The pilot's camera on a drone needs a housing that tilts from level to 40 degrees up and protects the lens. Take the tilt axis as datum. The camera core is 21 x 21 mm and 19 mm long, centred on that axis, with a lens barrel 17 mm wide that stands 10.5 mm out in front. On each side it has M2 threads on the axis and 7 mm behind it. The axis screws run in 3 mm sleeves that seat on the core.

Two cheeks, 28.4 mm apart and rounded to 11 mm radius about the axis, hold the housing from outside. Each has a curved slot about the axis, through which a lock screw runs to the core's rear thread. A roof lies 15.5 mm below the axis and ends 14 mm ahead of it, with an opening 29 mm wide from 4.5 mm ahead of the axis to 18 mm behind. A cable plugs in at the core's rear. Expect knocks on the nose; 500 a year.

Nothing heavy loads this part, so I print it in PETG, with its front face on the bed and the core's pocket open upward. The core slides in from behind, which leaves the front in one piece to take knocks.

The body is 28 mm square, which gives 0.2 mm a side between the cheeks and walls 3.3 mm thick. A bezel, 34 x 35 mm and 6 mm thick, sits ahead of the cheeks. Its front stands 21 mm ahead of the axis and the end of the lens barrel 20 mm, so a flat knock lands on the bezel and not on the barrel. At 5 mm thick the two would be level, and the barrel would take the knock as well. The bezel's 22 mm opening has a 1 mm chamfer round its front to keep the view wide, and narrows further back to fit the barrel.

The body ends 13.5 mm behind the axis, so its lower rear corner swings on a 19.4 mm radius and dips into the roof's opening. Holes of 3.3 mm pass the sleeves and holes of 2.3 mm the lock screws. These draw cheek, housing and core together and so hold the tilt. Shallow ribs run along the top.

The model, in FreeCAD:

```python
"""Camera housing. About the tilt axis, looking along -Y."""

import FreeCAD as App
import Part
from FreeCAD import Vector

FIT = 0.2  # printed and moulded fits, a side
M2_CLEAR = 2.3
GROOVE_W, GROOVE_DEEP = 1.2, 0.6  # grooves between the ribs along the top
CAM_W, CAM_FRONT, CAM_REAR, BEZEL, BEZEL_HOLE = 28, -15, 13.5, (34, 35, 6), 22  # the bezel stands 1 ahead of the lens barrel
BEZEL_CHAMFER = 1  # round its opening, to keep the view wide
CORE_W = 21
CORE_L = 19
LENS_D = 17
CAM_LOCK = 7
SLEEVE_HOLE = 3.3


def rounded_box(width, height, radius, y, length):
    """A box centred on the Y axis, from y on, with its edges along Y rounded."""
    box = Part.makeBox(width, length, height, Vector(-width / 2, y, -height / 2))
    return box.makeFillet(radius, [e for e in box.Edges if e.BoundBox.YLength > length / 2])


front = CAM_FRONT - BEZEL[2]
bezel = rounded_box(BEZEL[0], BEZEL[1], 2.5, front, BEZEL[2])
bezel = bezel.makeChamfer(0.8, [e for e in bezel.Edges if e.CenterOfMass.y < front + 0.01])

body = rounded_box(CAM_W, CAM_W, 1, CAM_FRONT, CAM_REAR - CAM_FRONT)
grooves = []
for i in range(-4, 5):  # ribs along the top
    corner = Vector(3 * i - GROOVE_W / 2, CAM_FRONT, CAM_W / 2 - GROOVE_DEEP)
    grooves.append(Part.makeBox(GROOVE_W, CAM_REAR - CAM_FRONT, 2 * GROOVE_DEEP, corner))
body = body.cut(grooves)
housing = bezel.fuse(body).removeSplitter()

# dimple at the rear end of the ribs
housing = housing.cut(Part.makeCylinder(1.4, 2 * GROOVE_DEEP, Vector(0, CAM_REAR - 2, CAM_W / 2), Vector(0, 0, -1)))

core = CORE_W + 2 * FIT
housing = housing.cut(Part.makeBox(core, CAM_W, core, Vector(-core / 2, -CORE_L / 2, -core / 2)))

y, lens = front, LENS_D / 2 + 0.3
profile = Part.makePolygon([
    Vector(0, y, 0),
    Vector(BEZEL_HOLE / 2 + BEZEL_CHAMFER, y, 0),
    Vector(BEZEL_HOLE / 2, y + BEZEL_CHAMFER, 0),
    Vector(BEZEL_HOLE / 2, y + 4, 0),
    Vector(lens, y + 7, 0),
    Vector(lens, 0, 0),
    Vector(0, 0, 0),
    Vector(0, y, 0),
])
housing = housing.cut(Part.Face(profile).revolve(Vector(0, 0, 0), Vector(0, 1, 0), 360))

for y, diameter in ((0, SLEEVE_HOLE), (CAM_LOCK, M2_CLEAR)):
    housing = housing.cut(Part.makeCylinder(diameter / 2, 2 * CAM_W, Vector(-CAM_W, y, 0), Vector(1, 0, 0)))

result = housing.removeSplitter()
Part.show(result)
```
